We need a removable cover for a service hatch in the underside of a robot's arm. The hatch is a round hole of 130 mm in a flat steel face, and through it a hand reaches a motor's plugs. The face is 160 mm wide. On it lies a foam ring, 154 mm inside and 166 mm outside, pressed to 2 mm, which overhangs each long edge of the face by 3 mm. A screwed clamping ring holds the cover on. From the foam downward, it has a recess 167 mm in diameter and 1.5 mm deep for the cover's edge, then a relief of 158 mm, 3.5 mm deep, then a bore of 153 mm through which the cover stands out. The arm swings at up to 60 degrees a second above people in a dusty hall, so the cover has no sharp corner. Twenty a year.

A round shape with no corner, at twenty a year, suits metal spinning: it needs one simple former, where a press would need a pair of tools. I choose DC01, a soft steel that stretches well, 1.5 mm thick, which fills the clamping ring's recess exactly. The body is 152 mm in diameter, to pass the 153 mm bore, with a straight wall that runs into a half sphere. Its height is 102 mm. The curve makes the thin sheet stiff against knocks. At the foot a brim of 166 mm in diameter lies on the foam. Where the foam overhangs the face, 3 mm of its width is still pressed between brim and face. The bend between wall and brim has a 2.5 mm radius outside, which the ring's 158 mm relief clears, so the ring presses only on the flat outer 4 mm. The cover needs no screw holes of its own, so it can be turned to any position. It is painted.

CAD program (OpenSCAD, mm):

```openscad
// Dome. Spun, with the foam side of its brim at z = 0. Drawn standing up; on the arm it hangs down.

$fn = 240;

DOME_R = 76;
DOME_H = 102;
DOME_T = 1.5;
DOME_BRIM = 83;
DOME_BEND = 2.5;

neck = DOME_H - DOME_R;
inner = DOME_R - DOME_T;
bend = [DOME_R + DOME_BEND, DOME_T + DOME_BEND];

// Points along an arc about c, from angle a to angle b in n steps
function arc(c, r, a, b, n) =
    [for (i = [0:n]) let (t = a + (b - a) * i / n) c + r * [cos(t), sin(t)]];

module dome() {
    rotate_extrude()
        polygon(concat(
            [[DOME_BRIM, 0], [DOME_BRIM, DOME_T]],
            arc(bend, DOME_BEND, 270, 180, 16),
            arc([0, neck], DOME_R, 0, 90, $fn / 4),
            arc([0, neck], inner, 90, 0, $fn / 4),
            arc(bend, DOME_BEND + DOME_T, 180, 270, 16)
        ));
}

dome();
```
